Cylinder barrel for a pneumatic clamp that has both air ports in its foot. Datum: the bore's axis and the barrel's upper face, x toward the back.

- Piston for a 40 mm bore, 12 thick; its top stops 11 mm down, then it travels 70. A spigot 3 mm high on the foot closes the lower end.
- A gland closes the top: flange 44 x 2 mm, O-ring 3.7 to 6.2 mm down. The piston side of it needs air 8.5 mm down.
- That air comes up from the foot at x 27, y 9; O-rings 5.5 x 1.5 are available.
- Housing and foot: x -25 to 39, y ±24.
- Four M5 screws run from foot to housing at x -19.5 and 32, y ±19.
- The piston seal goes in from below and must not be cut.
- 6 bar; 200 a year.

The stack of spigot, travel, piston and gland fixes the length: 3 + 70 + 12 + 11 = 96 mm. The section is constant, so I start from a 6063 extrusion of 64 x 48 mm, saw it and bore it. The piston's bore has its thinnest wall at the sides, 4 mm, where 6 bar makes only 3 MPa.

The 19 mm of metal behind the bore takes a 5 mm air passage from end to end, with a seat for an O-ring at each mouth. A cross hole from the back joins it to the bore, and its outer end is threaded M4 for a plug. The piston seal never gets that high, so the hole's edge can't cut it. Both ends of the bore open with a 20 degree cone 1.5 mm long for the seals. The gland's flange has a recess 2 mm deep, and the screws have 5.5 mm holes.

The model, in build123d:

```python
"""Rear barrel. The origin lies on the clamp's arm shaft: the bore's axis stands at x 28, and the barrel's upper face lies at z -90."""

import math
from build123d import *

G18 = 9.728  # air port G1/8
CORE = {4: 3.3, 5: 4.2, 6: 5, 8: 6.8, 10: 8.5, G18: 8.8}
CLEAR = {4: 4.5, 5: 5.5, 6: 6.6, 8: 9, 10: 11}
SEAL_LEAD = (20, 1.5)  # angle and length of the cone by which a seal enters its bore
FACE_SEAL = 1.15  # the depth of a groove for an O-ring of 1.5 between two faces
WEST = (-1, 0, 0)
BACK = (0, 1, 0)
UP = (0, 0, 1)
DOWN = (0, 0, -1)
ON_Z = (Align.CENTER, Align.CENTER, Align.MIN)
BORE = 40
ROD_X = 28
BACK_X = 67
BODY_Y = 24
REAR_FACE = 3
REAR_SEAM = -90
REAR_FOOT = -186
BARREL_VENT = -114
REAR_TIES = [(x, y) for x in (8.5, 60) for y in (-19, 19)]
GLAND_FLANGE = (44, 2)
PASSAGE = (55, 9)
PASSAGE_Z = -98.5


def outline(points, plane=Plane.XY):
    """A polygon; a third number rounds that corner."""
    with BuildSketch(plane) as sketch:
        Polygon(*[p[:2] for p in points], align=None)
        for p in points:
            if len(p) == 3:
                fillet(sketch.vertices().sort_by_distance((p[0], p[1], 0))[0], p[2])
    return sketch.sketch


def box_outline(u0, u1, v0, v1, r=0):
    return [(u, v, r) if r else (u, v) for u, v in ((u0, v0), (u1, v0), (u1, v1), (u0, v1))]


def along_z(points, z0, z1, mode=Mode.ADD):
    extrude(outline(points, Plane.XY.offset(min(z0, z1))), abs(z1 - z0), dir=UP, mode=mode)


def aim(point, way, x=None):
    """The place at a point whose z runs along a way."""
    return Plane(point, x_dir=x, z_dir=way).location


def holes(points, way, *steps, point=False, lead=0):
    """Holes into the piece along a way: steps of (diameter, depth); point leaves the drill's cone."""
    top, profile = 0, [(0, 0)]
    for d, depth in steps:
        profile += [(d / 2 + lead, 0), (d / 2, lead)] if lead and not top else [(d / 2, top)]
        profile.append((d / 2, depth))
        top = depth
    profile.append((0, top + point * steps[-1][0] / 2 / math.tan(math.radians(59))))
    drill = Solid.revolve(outline(profile, Plane.XZ).face(), 360, Axis.Z)
    with Locations(*[aim(p, way) for p in points]):
        add(drill, mode=Mode.SUBTRACT)


def lead_flare(length=SEAL_LEAD[1]):
    """How far a seal's lead-in widens a bore, on each side."""
    return length * math.tan(math.radians(SEAL_LEAD[0]))


def seal_lead(point, way):
    """The lead-in at a mouth of the round bore."""
    with Locations(aim(point, way)):
        Cone(BORE / 2 + lead_flare(), BORE / 2, SEAL_LEAD[1], align=ON_Z, mode=Mode.SUBTRACT)


def rear_section():
    return box_outline(REAR_FACE, BACK_X, -BODY_Y, BODY_Y, 1)


length = REAR_SEAM - REAR_FOOT
with BuildPart() as barrel:
    along_z(rear_section(), REAR_FOOT, REAR_SEAM)
    holes([(x, y, REAR_SEAM) for x, y in REAR_TIES], DOWN, (CLEAR[5], length))
    holes([(ROD_X, 0, REAR_SEAM)], DOWN, (GLAND_FLANGE[0] + 0.2, GLAND_FLANGE[1]), (BORE, length))
    seal_lead((ROD_X, 0, REAR_SEAM - GLAND_FLANGE[1]), DOWN)
    seal_lead((ROD_X, 0, REAR_FOOT), UP)
    for z, way in ((REAR_SEAM, DOWN), (REAR_FOOT, UP)):
        holes([(*PASSAGE, z)], way, (9, FACE_SEAL), (5, length))
    holes([(BACK_X, PASSAGE[1], PASSAGE_Z)], WEST, (4, 6.5), (CORE[4], 24))  # the piston comes in from below, and its seal never reaches this hole
    holes([(REAR_TIES[0][0], -BODY_Y, BARREL_VENT)], BACK, (4, 4))

result = barrel.part
```
